Please design the runner on which one rotor frame of our indoor airship lands. It also ties the frame's two trusses together, and stores trim weights.

Take its middle as the datum. A socket of 16.2 mm bore faces it from each end, with its floor 100.2 mm out and its mouth 82 mm out. An M3 bolt crosses each socket through 3.4 mm holes, 86.5 mm from the middle; the two bolts are parallel. Between the bolts there must be room for up to seven steel slugs, 14 mm across and 24 mm long, which slide in from one end.

A hard touchdown puts 30 N anywhere along it, on a smooth hall floor. Keep it light: the whole ship has only a few tens of grams to spare. We need 20 a year.

The slugs need a bore over 14 mm and the sockets allow 16.2 mm outside, so the part is a tube: 6061-T6, 16 mm outside with a 0.5 mm wall. The 15 mm bore lets the slugs slide.

It is 200.4 mm long and fills both sockets to their floors. Between the bolts there is 173 − 3 = 170 mm, and seven slugs take 168 mm.

With 30 N at the middle of the 164 mm between the socket mouths, the bending moment is 30 × 164 / 4 = 1230 N mm. The section modulus is 91 mm³, so the stress is 13 MPa. The tube weighs about 13 g.

The only other features are a 3.4 mm cross hole at each end, 86.5 mm from the middle. Both are drilled in one jig, so the bolts line up with the sockets. The sawn ends and the holes are deburred inside and out, since a burr would catch the slugs or jam in a socket. Black anodising guards the tube against scuffs.

The part in build123d (millimetres):

```python
"""Skid."""

from build123d import *

TRUSS_X = 96
NODE_T = 12
WEB = 1.8
TRUSS_OUT = TRUSS_X + NODE_T / 2
SKID_D = 16
SKID_WALL = 0.5
SKID_BOLT_X = 15.5
SCREW_CLEAR = 3.4


def across(x):
    """The plane across X at x; its own x and y are Y and Z."""
    return Plane.YZ.offset(x)


SKID_L = 2 * (TRUSS_OUT - WEB)

with BuildPart() as tube:
    with BuildSketch(across(0)):
        Circle(SKID_D / 2)
        Circle(SKID_D / 2 - SKID_WALL, mode=Mode.SUBTRACT)
    extrude(amount=SKID_L / 2, both=True)
    with Locations([Pos(end * (TRUSS_OUT - SKID_BOLT_X), 0, 0) * Rot(90, 0, 0) for end in (-1, 1)]):
        Cylinder(SCREW_CLEAR / 2, 2 * SKID_D, mode=Mode.SUBTRACT)

result = tube.part
```
